This piece fills the space between a keyed shaft and a pulley hub with a tapered seat. It locks the two together and must come out again without a puller.

- Hub seat: 146.05 mm at the large end, 101.6 mm long, 8° included.
- Hub half holes, parallel to the axis on a 140.9 mm circle, counterclockwise at the large end: threaded 5/8-11 at 0°, 120° and 232°; plain and blind at 80° and 272°.
- Three 5/8-11 × 1 3/4 in cap screws, heads 23.8 mm across and 15.9 mm high, thrust 60 kN each. Heads stay below the large face.
- Shaft: 50.67 to 50.85 mm.
- Key: 12.7 mm square, standing 6.35 mm above the edges of its keyseat.
- Steady torque: 8,730 N m.
- Dry, dusty indoor drives.
- 2,000 a year.

The 50.8 mm bore has to shrink 0.13 mm onto the smallest shaft, and a closed ring this thick would barely move. A 1.6 mm slit through the whole wall lets it close. A shaft over 50.8 mm won't slide in by hand: the largest is 0.05 mm bigger than the bore, and a wedge in the slit must spread the ring while it goes in. I set the slit opposite the hub's 0° hole, so the other two locking screws push its free ends in nearly evenly.

Grey cast iron suits a thick ring that must spring open again. It is sand cast with pads outside the cone, so the five holes can be drilled whole; turning the cone leaves them as halves.

Three plain grooves, 16.7 mm across, back the screws. Their seats are 17.5 mm deep, which sinks the heads 1.6 mm. The other two half holes are tapped 5/8-11 to 68 mm, so two of the screws can push against the hub and draw the piece out.

The keyway is 12.74 mm wide because it narrows as the ring closes, and it clears the top of the key by 0.3 mm so that the key cannot wedge the ring open.

The model, in build123d:

```python
"""Bushing.

The axis is z and the large face lies on z = 0.
Angles run counterclockwise from the slit, which points along +x; add 180 degrees for the hub's angles in the brief.
"""

import math
from build123d import *

INCH = 25.4
LARGE_D = 5.75 * INCH
LENGTH = 4 * INCH
TAPER = 4
SMALL_D = LARGE_D - 2 * LENGTH * math.tan(math.radians(TAPER))
RIM_CHAMFER = 0.5
NOSE_CHAMFER = 1
BORE_D = 2 * INCH
BORE_CHAMFER = 1.5  # at both ends
KEY = INCH / 2
KEYWAY_WIDTH = KEY + 0.04  # it narrows by that much as the ring closes on the smallest shaft
KEY_GAP = 0.3  # over the key, which must not wedge the bushing open
KEYWAY_FLOOR = math.sqrt(BORE_D**2 - KEY**2) / 2 + KEY / 2 + KEY_GAP
SLIT_WIDTH = 1.6  # it closes by 0.9 at the rim on a shaft 0.005 in under size
SCREW_CIRCLE = 140.9
LOCK_ANGLES = (52, 180, 300)
JACK_ANGLES = (92, 260)
KEYWAY_ANGLE = 125
SEAT_D = 26
SEAT_FLARE = 20
SEAT_FILLET = 0.5  # stays clear of the head when the screw lies against its groove
SEAT_CHAMFER = 0.5
LOCK_SEAT_DEPTH = 17.5
JACK_SEAT_DEPTH = 8
GROOVE_D = 21 / 32 * INCH
GROOVE_DEPTH = 64  # alike in all three
GROOVE_MOUTH_D = 17.5  # clears the fillet under the screw's head
DRILL_POINT = 118
THREAD_D = 5 / 8 * INCH  # tapped, but drawn plain at its major diameter
THREAD_DEPTH = 68
TAP_DRILL_D = 13.5
TAP_DRILL_DEPTH = 79  # alike in both
THREAD_MOUTH_D = 18


def on_screw_circle(angles, depth=0):
    """Places of half holes, each with its x pointing outward."""
    return [Rot(0, 0, angle) * Pos(SCREW_CIRCLE / 2, 0, -depth) for angle in angles]


def point_length(diameter):
    return diameter / 2 / math.tan(math.radians(DRILL_POINT / 2))


def drilled_hole(diameter, depth):
    with BuildPart(mode=Mode.PRIVATE) as hole:
        with BuildSketch(Plane.XZ):
            Polygon((0, 0), (0, -depth - point_length(diameter)), (diameter / 2, -depth), (diameter / 2, 0), align=None)
        revolve(axis=Axis.Z)
    return hole.part


def seat_outline(radius):
    """The corners of a head seat: in along a flank, round the screw, out along the other flank."""
    tangent = Vector(0, radius).rotate(Axis.Z, SEAT_FLARE)
    mouth = tangent + Vector(SEAT_D, 0).rotate(Axis.Z, SEAT_FLARE)
    return [mouth, tangent, Vector(tangent.X, -tangent.Y), Vector(mouth.X, -mouth.Y)]


def seat_section(radius):
    with BuildSketch(mode=Mode.PRIVATE) as section:
        Circle(radius)
        Polygon(*seat_outline(radius), align=None)
    return section.sketch


def head_seat(depth):
    with BuildPart(mode=Mode.PRIVATE) as seat:
        extrude(seat_section(SEAT_D / 2 + SEAT_CHAMFER), amount=SEAT_CHAMFER, both=True)
        chamfer(seat.edges().group_by(Axis.Z)[0], SEAT_CHAMFER)
        extrude(seat_section(SEAT_D / 2), amount=-depth)
        fillet(seat.edges().group_by(Axis.Z)[0], SEAT_FILLET)
    return seat.part


with BuildPart() as bushing:
    # Cone and bore
    with BuildSketch(Plane.XZ) as wall:
        Polygon((BORE_D / 2, 0), (BORE_D / 2, -LENGTH), (SMALL_D / 2, -LENGTH), (LARGE_D / 2, 0), align=None)
        chamfer(wall.vertices().sort_by(Axis.X)[-1], RIM_CHAMFER)
        chamfer(wall.vertices().group_by(Axis.Y)[0].sort_by(Axis.X)[-1], NOSE_CHAMFER)
        chamfer(wall.vertices().group_by(Axis.X)[0], BORE_CHAMFER)
    revolve(axis=Axis.Z)

    # Three locking half holes
    with Locations(*on_screw_circle(LOCK_ANGLES)):
        add(head_seat(LOCK_SEAT_DEPTH), mode=Mode.SUBTRACT)
        add(drilled_hole(GROOVE_D, GROOVE_DEPTH), mode=Mode.SUBTRACT)
    with Locations(*on_screw_circle(LOCK_ANGLES, LOCK_SEAT_DEPTH)):
        CounterSinkHole(GROOVE_D / 2, GROOVE_MOUTH_D / 2, GROOVE_DEPTH - LOCK_SEAT_DEPTH, counter_sink_angle=90)

    # Two jacking half holes
    with Locations(*on_screw_circle(JACK_ANGLES)):
        add(head_seat(JACK_SEAT_DEPTH), mode=Mode.SUBTRACT)
        add(drilled_hole(TAP_DRILL_D, TAP_DRILL_DEPTH), mode=Mode.SUBTRACT)
    with Locations(*on_screw_circle(JACK_ANGLES, JACK_SEAT_DEPTH)):
        CounterSinkHole(THREAD_D / 2, THREAD_MOUTH_D / 2, THREAD_DEPTH - JACK_SEAT_DEPTH, counter_sink_angle=90)

    # Keyway and slit
    with BuildSketch():
        Rectangle(KEYWAY_FLOOR, KEYWAY_WIDTH, rotation=KEYWAY_ANGLE, align=(Align.MIN, Align.CENTER))
        Rectangle(LARGE_D, SLIT_WIDTH, align=(Align.MIN, Align.CENTER))
    extrude(amount=-LENGTH, mode=Mode.SUBTRACT)

result = bushing.part
```
